In the holding brake of a servo motor, this is the moving plate: springs push it against a friction disc, and an electromagnet pulls it back by 0.15 mm. The magnet's face has an inner pole from 14 to 27 mm diameter and an outer one from 38 to 49 mm. Six springs press with 158 N in all at a radius of 21.75 mm, and the friction ring on the other side covers 29 to 37 mm. Three fixed posts of 4.44 mm diameter, at a radius of 21.4 mm and 120 degrees apart, must guide the plate and stop it from turning against 0.8 N m. A shaft of up to 15.9 mm turns in the middle, and the housing around it is 50.5 mm wide. The air is dry but warm; 4,000 plates a year.

The plate has to carry magnetic flux and stay flat, so it is mild steel, laser-cut, ground on both faces and zinc plated against rust.

Its thickness follows from the flux. The inner pole faces π/4 x (27² - 17²) = 346 mm² of plate, and that flux must then cross the section at 27 mm diameter. At 3.8 mm thick, this section is π x 27 x 3.8 = 322 mm², nearly the same. A much thinner plate would choke the magnet.

The outside is 49 mm, to cover the outer pole. The 17 mm bore clears the shaft by more than 0.5 mm all round.

Three 4.5 mm holes are drilled and reamed for the posts, with 0.06 mm of play. Each post takes only 0.8 / 0.0214 / 3 = 12 N, so the 0.85 mm of metal outside each hole is enough.

The part in build123d (millimetres):

```python
"""Brake armature. Slides on the three spacers, which keep it from turning."""

import math
from build123d import *

BRAKE_D = 49
ARMATURE_T = 3.8
PLATE_BORE = 17
SPACER_D = 4.5
SPACER_RADIUS = 21.4
SPACER_TURN = 60


def polar(radius, angle):
    return radius * math.cos(math.radians(angle)), radius * math.sin(math.radians(angle))


def thirds(radius, turn):
    return [polar(radius, turn + 120 * k) for k in range(3)]


SPACERS = thirds(SPACER_RADIUS, SPACER_TURN)
thickness = ARMATURE_T
hole = SPACER_D

with BuildPart(mode=Mode.PRIVATE) as plate:
    with BuildSketch():
        Circle(BRAKE_D / 2)
        Circle(PLATE_BORE / 2, mode=Mode.SUBTRACT)
        with Locations(*SPACERS):
            Circle(hole / 2, mode=Mode.SUBTRACT)
    extrude(amount=thickness)

result = plate.part
```
